A rover's flat top is framed by bright side strips that stop at x = 134.7 mm from its middle, 0.3 mm short of this part. This part carries the frame round each end. The strips are 13 mm high and span y = 116 to 138 on both sides, with a 12 mm radius along the top outer edge.

Inside the frame lies a panel, 5 mm thick at one end of the rover and 6 mm at the other, with its underside 7 mm above the roof. The room for it has a half width of 116 mm as far as x = 158, then tapers to 81 mm at x = 186, where it ends; the panel itself is 0.3 mm smaller all round. One panel is the payload deck and may press down with 50 N. The roof ends at x = 217 and has 4 mm holes at (150, ±126) and (196, ±55) for screws from below. Sand and knocks are normal; 80 a year.

A curved, hollow frame in small numbers suits sintered PA12, painted to match the strips. It needs no mould.

The rim keeps the strips' 22 mm width and 12 mm edge radius all the way round, so the joints at x = 135 run through. Its outer corners have a 34 mm radius and the panel's 12 mm, which keeps the band even through the bend.

The panel rests on a ledge 8 mm wide and 7 mm high. This ledge stands directly on the roof, so the deck's 50 N goes down as plain compression. The pocket above is 6 mm deep: the thicker panel lies flush and the thinner one 1 mm lower.

Under the rim the part is hollow to a height of 8.5 mm, which saves powder and still leaves nearly 3 mm beneath the rounded edge. Solid pads, 18 mm square, remain round the four 2.8 mm holes for tapping screws. The holes stop 3.5 mm below the top, so no fastener shows.

The part in FreeCAD (millimetres):

```python
"""End cap, drawn at the rover's +x end; the other end's is the same part, turned half round. z = 0 is the top of the roof."""

import math

import FreeCAD as App
import Part
from FreeCAD import Vector

THIN = 2
PRINT_WALL = 2.5
LAP = 2
TRAY_Y = 150
BODY_X, BODY_Y, BODY_TOP = 217, TRAY_Y + LAP + THIN, 225
DECK_TOP, DECK_T, DECK_Y, EDGE_X, EDGE_Y, EDGE_R = 238, 6, 116, 135, 138, 12
EDGE_H = DECK_TOP - BODY_TOP
LEDGE_H = EDGE_H - DECK_T
CAP_OUTER = [(EDGE_X, EDGE_Y), (168, EDGE_Y), (208, 88)]
CAP_INNER = [(EDGE_X, DECK_Y), (158, DECK_Y), (186, 81)]
CAP_LEDGE = 8
CAP_SCREWS = [(150, -126), (150, 126), (196, -55), (196, 55)]


def across(points):
    """A half outline at y > 0, continued back along y < 0."""
    return [*points, *[(x, -y) for x, y in reversed(points)]]


def outline(points, radius):
    """A closed outline with rounded corners beyond EDGE_X."""
    corners = [Vector(x, y, 0) for x, y in points]
    pieces = []  # start, end and arc of each corner
    for i, p in enumerate(corners):
        if p.x <= EDGE_X:
            pieces.append((p, p, None))
            continue
        u = (corners[i - 1] - p).normalize()
        v = (corners[(i + 1) % len(corners)] - p).normalize()
        half = u.getAngle(v) / 2
        reach = radius / math.tan(half)
        start, end = p + u * reach, p + v * reach
        middle = p + (u + v).normalize() * (radius / math.sin(half) - radius)
        pieces.append((start, end, Part.Arc(start, middle, end).toShape()))
    edges = []
    for i, (start, end, arc) in enumerate(pieces):
        if arc:
            edges.append(arc)
        edges.append(Part.LineSegment(end, pieces[(i + 1) % len(pieces)][0]).toShape())
    return Part.Face(Part.Wire(edges))


def cap_opening(inset):
    """The outline of what lies inside an end cap, inset from the cap's rim."""
    opening = outline(across([(0, DECK_Y), *CAP_INNER[1:]]), 12)
    if inset:
        opening = opening.makeOffset2D(-inset)
    return opening


cap = outline(across(CAP_OUTER), 34).extrude(Vector(0, 0, EDGE_H))
rim = [e for e in cap.Edges if e.CenterOfMass.z > EDGE_H - 0.01 and e.CenterOfMass.x > EDGE_X + 1]
cap = cap.makeFillet(EDGE_R, rim)
cap = cap.cut(cap_opening(0).extrude(Vector(0, 0, DECK_T)).translated(Vector(0, 0, LEDGE_H)))
cap = cap.cut(cap_opening(CAP_LEDGE).extrude(Vector(0, 0, LEDGE_H)))

# hollow under the rim
hollow_h = LEDGE_H + 1.5
hollow = cap_opening(-15).extrude(Vector(0, 0, hollow_h))
hollow = hollow.cut(cap_opening(-PRINT_WALL).extrude(Vector(0, 0, hollow_h)))
hollow = hollow.common(Part.makeBox(BODY_X, 2 * BODY_Y, hollow_h, Vector(EDGE_X + PRINT_WALL, -BODY_Y, 0)))
for x, y in CAP_SCREWS:
    hollow = hollow.cut(Part.makeBox(18, 18, hollow_h, Vector(x - 9, y - 9, 0)))
cap = cap.cut(hollow)

for x, y in CAP_SCREWS:
    cap = cap.cut(Part.makeCylinder(1.4, 9.5, Vector(x, y, 0)))

result = cap.removeSplitter()
Part.show(result)
```
